A boot treads this hood over a castor's wheel, which pushes a brake shoe inward. Support it on one side; a flat cheek, joined on later, supports the other and stops the pedal at both ends of its turn.

Measure from axle and mid-wheel.
- Pivot: a 20.0 mm bush, 2.5 mm behind the axle. Its shoulder and the axle bolt's head leave 3.44 mm, from 40.3 mm out.
- Shoe: two 19 mm rollers, 30.5 to 36.5 mm out, moving on a line through the axle that leans back 20 degrees. Their centres move from 68.6 to 65.3 mm as the pedal turns 20 degrees; it must then stay down.
- Load: 0.5 kN from each roller, 150 N from the boot. A toe lifts it again.
- Wheel: 125 mm diameter.
- Fork: its edge is 22.5 mm in front of the axle.
- Castor plate: 115.7 mm above the axle, reaching up to 43 mm behind it.
- Damp, gritty floors; 800 a year.

The hood can be the cam itself. Its flat underside lies 74 mm above the pivot, and turning it through 20 degrees drives the rollers in by 3.3 mm. The pivot is then 2.5 x cos 20° = 2.35 mm behind the shoe's line, so the rollers' push holds the pedal down.

I laser-cut it from 3.04 mm S235 and fold it once. As a full U it would be 95 mm deep and only 81 mm wide inside, and the first cheek would hit the punch.

The bend's 3 mm inside radius keeps the rollers on flat metal.

The hood starts 5 mm in front of the axle, just beyond the rollers' last position. It ends 73.5 mm behind, which leaves the boot at least 30 mm clear of the castor plate while the table is empty. Trodden down, it then stands 32 mm past the wheel, where a toe can lift it. The eye's 21.5 mm radius clears the fork. Zinc plating follows welding.

The part in build123d (millimetres):

```python
"""Brake pedal, drawn up. The origin is on the floor at mid-wheel, 52.5 mm in front of the axle; x runs back and z up."""

from build123d import *

SHEET = 3.04
WHEEL_R = 62.5
AXLE = (52.5, WHEEL_R)
PEDAL_W = 87
GAP = 0.5
PEDAL_X = (47.5, 126)
PEDAL_Z = 139.5
PEDAL_R = 21.5
PEDAL_HEEL = (72, 66)
ECCENTRIC, PEDAL_HOLE = 2.5, 20.2
PEDAL_PIVOT = (AXLE[0] + ECCENTRIC, AXLE[1])
RISING, CUT = (Align.CENTER, Align.MIN), Mode.SUBTRACT


def make_channel(cheek, web, width, t, r, span, z, up, both=True):
    """A folded U or L. The web's outer face lies at z; the cheeks rise (up = 1) or hang (-1) from bends of outside radius r."""
    with BuildPart() as channel:
        with BuildSketch(Plane.YZ.offset(span[0])):
            with Locations((width / 2 - r, z + up * r)):
                Circle(r)
                Circle(r - t, mode=CUT)
            with Locations((width / 2 - r / 2, z + up * r / 2)):
                Rectangle(r, r, mode=Mode.INTERSECT)
        extrude(amount=span[1] - span[0])
        with BuildSketch(Plane.XZ.offset(-width / 2)):
            add(cheek)
        extrude(amount=t)
        if both:
            mirror(about=Plane.XZ)
        with BuildSketch(Plane.XY.offset(z)):
            add(web)
        extrude(amount=up * t)
    return channel.part


def pedal_cheek(top):
    (front, toe), bend = PEDAL_X, PEDAL_Z - 2 * SHEET
    with BuildSketch() as cheek:
        Polygon((front, bend), (AXLE[0] - PEDAL_R + GAP, PEDAL_HEEL[1]), PEDAL_HEEL, (toe, bend), align=None)
        if top > bend:
            with Locations(((front + toe) / 2, bend)):
                Rectangle(toe - front, top - bend, align=RISING)
        with Locations(AXLE):
            Circle(PEDAL_R)
        with Locations(PEDAL_PIVOT):
            Circle(PEDAL_HOLE / 2, mode=CUT)
    return cheek.sketch


def pedal_fold():
    with BuildSketch() as hood:
        with Locations((sum(PEDAL_X) / 2, -PEDAL_W / 2)):
            Rectangle(PEDAL_X[1] - PEDAL_X[0], PEDAL_W - 2 * SHEET, align=RISING)
    return pedal_cheek(PEDAL_Z - 2 * SHEET), hood.sketch, PEDAL_W, SHEET, 2 * SHEET, PEDAL_X, PEDAL_Z, -1, False


result = make_channel(*pedal_fold())
```
